- One on each side of a tracker's housing; together they hold up a level plate with three instruments. The same part must fit both sides.
- Datum: the horizontal axis through the housing's side, x to the rear, y up.
- On the axis, a round bearing cap 67.97 across passes through, and its flange, 104 across, clamps this part to the housing. Four M5 screws sit at radius 43, the first 5° above the rearward line.
- A 5 mm dowel stands in the housing at x = 104, y = 0.
- The plate's underside lies at y = 78. It is held by M4 screws from above at x = 10, 95 and 175.
- The housing ends at x = 113; the instruments' weight, 10 kg for both sides, acts near x = 203.
- Plate level within 0.1°. Outdoors, visible.
- 800 a year.

The weight sits behind the housing, so the part is a flat bracket that reaches back to x = 188. Each side carries 49 N at about 203 mm, or 10 N m.

Flat 6061-T6 is laser-cut with stock on outline and bore, which are then milled: the top edge is a seat, and the bore locates.

- The thickness is 8 mm, because M4 threads enter the top edge and need 2 mm of metal on each side. They are 13 mm deep.
- The bore is 68.1 mm and the dowel hole 5.02 mm. Their play over 104 mm lets the plate tilt by less than 0.05°.
- The four screw holes are 6 mm, wide enough not to fight the bore and the dowel.
- All holes in the face go straight through, so one part serves both sides when it is set the other way out.
- The front is an arc of 78 mm radius round the axis; the rear edge sweeps down in a curve to y = -170.

CAD program (FreeCAD, mm):

```python
"""Cheek."""

import math
import FreeCAD as App
import Part
from FreeCAD import Vector

ZENITH_Z = 523
ELEVATION_RANGE = (-15, 95)
CAP_SEAT = 68
CAP_SCREW_R = 43
CHEEK_T, CHEEK_R, CHEEK_TAIL, CHEEK_FOOT, CHEEK_BELLY = 8, 78, 188, (108, 353), (171, 475)
CHEEK_BORE, CHEEK_DOWEL = CAP_SEAT + 0.1, 104  # the cap's spigot and a dowel keep the top plate level within 0.05 degrees
TOP_SCREWS = (10, 95, 175)
STOP_MIDDLE = sum(ELEVATION_RANGE) / 2
PITCH = {3: 0.5, 4: 0.7, 5: 0.8, 6: 1, 8: 1.25, 10: 1.5, 12: 1.75}
CLEAR = {3: 3.4, 4: 4.5, 5: 5.5, 6: 6.6, 8: 9}
UP = Vector(0, 0, 1)
NEAR = Vector(0, -1, 0)


def polar(r, angle):
    return Vector(r * math.cos(math.radians(angle)), r * math.sin(math.radians(angle)), 0)


def tapped(at, along, m, depth):
    """The tools for a blind tapped hole: thread, tap drill and drill point."""
    pitch = PITCH[m]
    r = round(m - pitch + 0.001, 1) / 2
    full = depth + 3 * pitch
    return [
        Part.makeCylinder(m / 2, depth, at, along),
        Part.makeCylinder(r, full, at, along),
        Part.makeCone(r, 0, r / math.tan(math.radians(59)), at + along * full, along),
    ]


def cheek_face():
    foot = Vector(CHEEK_FOOT[0], CHEEK_FOOT[1] - ZENITH_Z, 0)
    belly = Vector(CHEEK_BELLY[0], CHEEK_BELLY[1] - ZENITH_Z, 0)
    tail = Vector(CHEEK_TAIL, CHEEK_R, 0)
    top = Vector(0, CHEEK_R, 0)
    leave = math.degrees(math.atan2(foot.y, foot.x) - math.acos(CHEEK_R / foot.Length))
    edges = [
        Part.Arc(top, Vector(-CHEEK_R, 0, 0), polar(CHEEK_R, leave)).toShape(),
        Part.LineSegment(polar(CHEEK_R, leave), foot).toShape(),
        Part.Arc(foot, belly, tail).toShape(),
        Part.LineSegment(tail, top).toShape(),
    ]
    return Part.Face(Part.Wire(edges))


cheek = cheek_face().extrude(UP * CHEEK_T)

# bore, cap screws and dowel
holes = [Part.makeCylinder(CHEEK_BORE / 2, CHEEK_T + 2, Vector(0, 0, -1))]
for k in range(4):
    at = polar(CAP_SCREW_R, 45 - STOP_MIDDLE + 90 * k)
    holes.append(Part.makeCylinder((CLEAR[5] + 0.5) / 2, CHEEK_T + 2, at - UP))
holes.append(Part.makeCylinder(5.02 / 2, CHEEK_T + 2, Vector(CHEEK_DOWEL, 0, -1)))

# top screws
for x in TOP_SCREWS:
    holes += tapped(Vector(x, CHEEK_R, CHEEK_T / 2), NEAR, 4, 13)

for hole in holes:
    cheek = cheek.cut(hole)

result = cheek.removeSplitter()
Part.show(result)
```
